Two hollow shafts in a robot's wrist meet end to end and must turn as one. The wrist is slid on as a unit, so one side has to join blind. Take the bevel gear shaft's end as zero, with minus toward the gear.

- Gear shaft: external spline of 40 teeth, module 1, 25°, from 0 to -13 mm; a neck to -24 mm; then a ground 45 mm seat, free as far as a circlip at -31.7 mm.
- Drive shaft: the same spline, from +2 to +24 mm.
- The coupling stays on the gear shaft when the wrist comes off.
- Surrounding bore: 70 mm.
- Torque 59 N m at peak, in both directions, at up to 1,970 rpm.
- 1,500 a year, running in grease.

One internal spline can serve both shafts, since their teeth are alike. The coupling is a plain sleeve of 42CrMo4, 55 mm long, turned and then broached.

One end has a 7 mm bore of 44.98 mm, which presses onto the ground 45 mm seat. That centres the sleeve and, with retaining compound on the gear shaft's spline, keeps it on the gear shaft. The bore is wider than the spline's 42.3 mm root circle, so a broach can pass straight through.

The press alone would not do. The seat is ground to 45.01 mm, which leaves 0.03 mm of interference, or 18 MPa on a shaft with a 32 mm bore. Over the 6 mm between the chamfers, with a friction of 0.12, it slips at about 42 N m. Each reversal at peak would then work it through the spline's play. The compound fills that play; the drive shaft's end gets none.

The mouth for the drive shaft has to suit a blind joint. A plain 0.5 mm chamfer would open to 40 mm only, but the shaft's teeth are 41 mm across at their chamfered tip, so they would meet flat ends. This chamfer is therefore 43 mm across, wider than the root circle, and 2 mm deep at 45°. That leaves 20 mm of full teeth on the drive shaft, still more than the 13 mm on the gear shaft. The chamfer centres the shafts but does not line up their teeth: as the wrist slides on, the drive shaft must be turned slowly, under a light push, until they drop in.

The shorter engagement is 13 mm, on the gear shaft. At peak its 40 teeth share 59 / 0.02 = 2,950 N, or 74 N each, so the sleeve is not hardened. An outside of 56 mm leaves almost 7 mm of wall over the teeth and 7 mm of air to the surrounding bore.

The part in CadQuery (millimetres):

```python
"""Bend coupling. z runs from the bevel gears' apex toward the drive shaft; the gear shaft's end, the brief's zero, is at z = 184."""

import math
import cadquery as cq

FOREARM_LENGTH = 1225
CHAMFER = 0.5
SNUG = 0.02  # on the seat of the one ring of a bearing that is pressed; half of it on a shaft (k5)

SHAFT_D = 45
SPLINE_TEETH = 40
MODULE = 1
PRESSURE_ANGLE = 25
SHAFT_FRONT, ENGAGED = 1039, 22
BEND_MITRE_NECK = 160

COUPLING_D = 56
START = BEND_MITRE_NECK - 7
END = FOREARM_LENGTH - (SHAFT_FRONT - ENGAGED)
MOUTH_D = 43  # the drive shaft joins blind: its chamfer opens past the spline's root circle, and leads the teeth in


def polar(r, angle):
    return r * math.cos(math.radians(angle)), r * math.sin(math.radians(angle))


def half_tooth(r):
    """Half the angle that an involute tooth takes at radius r."""
    alpha = math.radians(PRESSURE_ANGLE)
    roll = math.acos(MODULE * SPLINE_TEETH / 2 * math.cos(alpha) / r)
    return math.degrees(math.pi / 2 / SPLINE_TEETH + math.tan(alpha) - alpha - math.tan(roll) + roll)


def broach(start, end):
    """Involute teeth all round; one stands on +x."""
    pitch = MODULE * SPLINE_TEETH / 2
    root, tip = pitch - 0.6 * MODULE, pitch + 1.15 * MODULE
    outline = cq.Workplane("XY", origin=(0, 0, start))
    for k in range(SPLINE_TEETH):
        angle = k * 360 / SPLINE_TEETH
        rising, falling = ([polar(r, angle + side * half_tooth(r)) for r in (root, pitch, tip)] for side in (-1, 1))
        outline = outline.lineTo(*rising[0]) if k else outline.moveTo(*rising[0])
        outline = (
            outline.threePointArc(rising[1], rising[2])
            .lineTo(*falling[2])
            .threePointArc(falling[1], falling[0])
        )
    return outline.close().extrude(end - start)


def make_bend_coupling():
    outer = COUPLING_D / 2
    seat = (SHAFT_D - SNUG) / 2
    bore = (SPLINE_TEETH - 1) / 2
    mouth = MOUTH_D / 2
    sleeve = (
        cq.Workplane("XZ")
        .polyline([
            (outer - CHAMFER, START),
            (outer, START + CHAMFER),
            (outer, END - CHAMFER),
            (outer - CHAMFER, END),
            (mouth, END),
            (bore, END - (mouth - bore)),  # a cone of 45 degrees
            (bore, BEND_MITRE_NECK + CHAMFER),
            (bore + CHAMFER, BEND_MITRE_NECK),
            (seat, BEND_MITRE_NECK),
            (seat, START + CHAMFER),
            (seat + CHAMFER, START),
        ])
        .close()
        .revolve(360, (0, 0, 0), (0, 1, 0))
    )
    return sleeve.cut(broach(BEND_MITRE_NECK, END))


result = make_bend_coupling()
```
